This case holds the 230 V brush motor of a portable magnetic drill and keeps its rotor centred in an air gap of 0.5 mm. From its foot, up the motor's axis, it meets a 2 mm high spigot of 88.16 mm, an 87.4 mm fan shroud from 2 to 22.5 mm, a stator of 81 mm diameter with two flats from 38 to 86 mm, whose coils are up to 62 mm across, reach 99 mm and leave a gap 16 mm wide at each screw, held by two 4.8 x 60 mm screws 35 mm either side of the axis, two brush holders of 22 mm diameter at 123 mm, facing a 28 mm commutator, and a 22 mm ball bearing from 137 to 144 mm, with a wave washer above it that takes 1 mm. Four 4.8 mm screws enter the foot 51 mm from the axis, and a cover stands on the case at 93 mm, held by four screws at (±16, ±24) that need their footing 161 mm up. Air is drawn down past hot windings and leaves below the foot, between the four 4 mm high pads that carry the case and, in four pieces, the spigot; the motor's torque is about 0.45 N m, and 1,500 cases are made a year.

The brushes are live, so the case itself should insulate. Glass-filled, flame-retardant PA6 does that and stands the windings' heat, and one injection moulding replaces a metal case with insulating inserts. Walls are 3 mm, with draft.

Moulded sizes stray too much for a 0.5 mm gap. The mouth, the stator's seat and the bearing's seat are therefore bored in one set-up, to 88.2, 81.05 and 21.99 mm. Only four narrow ribs centre the stator, so there is little to bore, and air passes between them and along the flats. Their lower ends also hold the shroud down.

The boring needs enough to cut. Draft takes 0.45 mm off the ribs by the stator's lower end, so they start 0.8 mm inside the stator's radius; from 0.5 mm, only 0.07 mm a side would be left there. The mouth is moulded 87.6 mm wide; at 88 mm it would have 0.1 mm a side, and a moulding 0.2 mm over size in diameter would stay unbored at both places. That leaves at least 0.3 mm a side. The shroud needs room above the mouth too, so the 88.2 mm bore runs up to the ribs' lower ends, at 22.5 mm. The wall is 2.5 mm there, and 1.8 mm at its thinnest, behind the lower label panel.

The stator stops against two bosses that take its screws. Above 93 mm the case narrows to a bridge, 50 mm wide, across a 64 mm opening. It carries bearing and brushes and leaves a way for the air on both sides.

Brush bosses point sideways and are formed by slides in the mould. Four posts on the deck take the cover's screws.

CAD program (FreeCAD, mm):

```python
"""Motor case."""

import math

import FreeCAD as App
import Part
from FreeCAD import Vector

SEAT_608 = 21.99
SPIGOT_H = 2
CASE_R, CASE_TOP_R, CASE_WALL, CASE_H, BRIDGE_R, BRIDGE_TOP_R, BRIDGE_H, BRIDGE_X = 47, 45.5, 3, 93, 42, 40, 148, 25
FOOT_R, FOOT_TOP, BRUSH_Z, BRUSH_Y, BRUSH_BOSS, HOLDER_D, HOLDER_SEAT = 51, 28, 123, 56, 28, 22, 41
FOOT_SLOPE = [(120, 0), (120, FOOT_TOP - 8), (90, FOOT_TOP + 3)]
ORIGIN, Y, Z = Vector(0, 0, 0), Vector(0, 1, 0), Vector(0, 0, 1)
FEET = [App.Placement(ORIGIN, App.Rotation(Z, a)) for a in (45, 135, 225, 315)]  # turns a piece drawn on +x to each foot
STATOR_D = 81
STATOR_Z = 38
STATOR_H = 48
STATOR_SCREWS = [App.Placement(Vector(x, 0, 0), App.Rotation()) for x in (-35, 35)]
TOP_BEARING_Z = 137
MOUTH_D, STATOR_SEAT = 88.2, STATOR_D + 0.05  # bored in one set-up, so the 0.5 air gap stays even
POSTS = [App.Placement(Vector(x, y, 0), App.Rotation()) for x in (-16, 16) for y in (-24, 24)]
HOOD_H = 71


def copies(piece, places):
    shapes = []
    for place in places:
        shape = piece.copy()
        shape.Placement = place * piece.Placement
        shapes.append(shape)
    return shapes


def turned(steps, bore=0):
    """A ring or plug through steps (diameter, z)."""
    profile = [(bore / 2, steps[0][1]), *[(d / 2, z) for d, z in steps], (bore / 2, steps[-1][1])]
    points = [Vector(r, 0, z) for r, z in profile]
    return Part.Face(Part.makePolygon(points + points[:1])).revolve(ORIGIN, Z, 360)


def tapered(corners, height, taper):
    """A prism on convex, counterclockwise corners, narrowing by taper degrees as it rises."""
    inset = height * math.tan(math.radians(taper))
    base = [Vector(x, y, 0) for x, y in corners]
    top = []
    for i, corner in enumerate(base):
        a = (corner - base[i - 1]).normalize()
        b = (base[(i + 1) % len(base)] - corner).normalize()
        top.append(corner + (b - a) * (inset / a.cross(b).z) + Vector(0, 0, height))
    outlines = [base, top]
    for i in range(len(base)):
        outlines.append([base[i - 1], base[i], top[i], top[i - 1]])
    faces = [Part.Face(Part.makePolygon(points + points[:1])) for points in outlines]
    return Part.Solid(Part.Shell(faces))


def bridge_plan():
    corners = [(x * (BRIDGE_X - abs(y) / 30), y) for x, y in ((1, -60), (1, 0), (1, 60), (-1, 60), (-1, 0), (-1, -60))]
    return tapered(corners, BRIDGE_H, 1).translated(Vector(0, 0, CASE_H - 4))


def case_room():
    """The inside of the motor case, as moulded."""
    shelf, deck = CASE_H - CASE_WALL, BRIDGE_H - CASE_WALL
    room = (
        turned([(2 * (BRIDGE_R - CASE_WALL), shelf), (2 * (BRIDGE_TOP_R - CASE_WALL), deck)])
        .common(bridge_plan())
        .fuse(turned([(MOUTH_D - 0.6, 0), (2 * (CASE_TOP_R - CASE_WALL), shelf), (64.4, shelf), (64, CASE_H)]))  # 0.3 a side for boring the mouth
        .cut(turned([(28, TOP_BEARING_Z), (28.5, deck)], SEAT_608 - 0.6))  # bearing 608
        .cut(copies(turned([(9.4, STATOR_Z + STATOR_H), (9.6, CASE_H)]), STATOR_SCREWS))
        .fuse(copies(turned([(4.1, STATOR_Z + STATOR_H), (3.8, STATOR_Z + STATOR_H + 15)]), STATOR_SCREWS))
        .removeSplitter()
    )

    # ribs that centre the stator and hold the fan case down
    rib_in = STATOR_D / 2 - 0.8  # draft takes 0.45 of it by the stator's lower end; the rest is for boring
    rib = (
        tapered(
            [(rib_in, -1.4), (CASE_R, -1.4), (CASE_R, 1.4), (rib_in, 1.4)],
            shelf - SPIGOT_H - FAN_CASE[2][1],
            0.5,
        )
        .mirror(ORIGIN, Z)
        .translated(Vector(0, 0, shelf))
    )
    room = room.cut(copies(rib, FEET))

    # the screws' holes end in a slope, a wall under the bosses' tops
    screw = (
        turned([(4.1, 0), (3.7, FOOT_TOP - 3)])
        .translated(Vector(FOOT_R, 0, 0))
        .common(turned(FOOT_SLOPE).translated(Vector(0, 0, -2.2)))
    )
    room = room.fuse(copies(screw, FEET))

    # pockets in the screw bosses
    pocket = tapered([(45.9, 3.8), (51.5, 3.8), (45, 10.7)], FOOT_TOP - 3, 0.6)
    return room.fuse(copies(pocket, FEET)).fuse(copies(pocket.mirror(ORIGIN, Y), FEET)).removeSplitter()


def foot_boss():
    height, taper, nose_r = FOOT_TOP + 5, 0.7, 4.8
    tip = FOOT_R + 6.5
    boss = tapered([(42, -16.5), (tip, 0), (42, 16.5)], height, taper)

    # the nose is round between the two flanks
    half = math.atan2(tip - 42, 16.5)
    angle = math.degrees(half)
    centre = Vector(tip - nose_r / math.cos(half), 0, 0)
    top_r = nose_r - height * math.tan(math.radians(taper))
    sharp = Part.makeCylinder(10, height, centre, Z, 2 * angle).rotated(centre, Z, -angle)
    nose = Part.makeCone(nose_r, top_r, height, centre, Z, 2 * angle).rotated(centre, Z, -angle)
    return boss.cut(sharp).fuse(nose).removeSplitter()


def case_moulding():
    case = (
        turned([(2 * BRIDGE_R, CASE_H - 1), (2 * BRIDGE_TOP_R, BRIDGE_H)])
        .common(bridge_plan())
        .fuse(turned([(2 * CASE_R, 0), (2 * CASE_TOP_R, CASE_H)]))
    )

    # shallow panels for labels
    panels = (
        Part.makeBox(20.5, 120, 38, Vector(-60, -60, 8))
        .fuse(Part.makeBox(15, 60, 63, Vector(-7.5, -60, 25)))
        .cut(turned([(2 * CASE_R - 1.5, 0), (2 * CASE_TOP_R - 1.5, CASE_H)]))
    )
    case = case.cut(panels)

    # screw bosses with sloping tops
    boss = foot_boss().common(turned(FOOT_SLOPE))
    case = case.fuse(copies(boss, FEET)).removeSplitter()

    brush_boss = (
        turned([(BRUSH_BOSS + 1, 0), (BRUSH_BOSS, BRUSH_Y - 31), (BRUSH_BOSS - 2, BRUSH_Y - 30)])
        .rotated(ORIGIN, Vector(1, 0, 0), -90)
        .translated(Vector(0, 30, BRUSH_Z))
    )
    case = (
        case.fuse(brush_boss)
        .fuse(brush_boss.rotated(ORIGIN, Z, 180))
        .fuse(copies(turned([(9.6, CASE_H - 1), (9.4, STATOR_Z + STATOR_H + 18)]), STATOR_SCREWS))
        .fuse(copies(turned([(8.6, BRIDGE_H - 1), (8, CASE_H + HOOD_H - 3)]), POSTS))
        .removeSplitter()
        .cut(copies(turned([(3, BRIDGE_H), (3.3, CASE_H + HOOD_H - 3)]), POSTS))
        .cut(case_room())
        .cut(turned([(15, BRIDGE_H - CASE_WALL), (15, BRIDGE_H)]))
    )

    holder_h = BRUSH_Y - HOLDER_SEAT
    return (
        case.cut(Part.makeCylinder(18.4 / 2, 2 * BRUSH_Y, Vector(0, -BRUSH_Y, BRUSH_Z), Y))
        .cut(Part.makeCylinder(HOLDER_D / 2, holder_h, Vector(0, -BRUSH_Y, BRUSH_Z), Y))
        .cut(Part.makeCylinder(HOLDER_D / 2, holder_h, Vector(0, HOLDER_SEAT, BRUSH_Z), Y))
        .removeSplitter()
    )


FAN_CASE = [(87.4, 0), (86.8, 18.5), (83, 20.5), (60, 20.5), (60, 18.5), (82, 18.5), (83, 17.5), (83.6, 0)]
# diameter, from, to; the mouth's bore also makes room for the fan case, up to the ribs
CASE_BORES = [(MOUTH_D, 0, SPIGOT_H + FAN_CASE[2][1]), (STATOR_SEAT, STATOR_Z - 18, STATOR_Z + STATOR_H), (SEAT_608, TOP_BEARING_Z, BRIDGE_H - CASE_WALL)]

case = case_moulding()
for d, low, high in CASE_BORES:
    case = case.cut(turned([(d, low), (d, high)]))

result = case.removeSplitter()
Part.show(result)
```
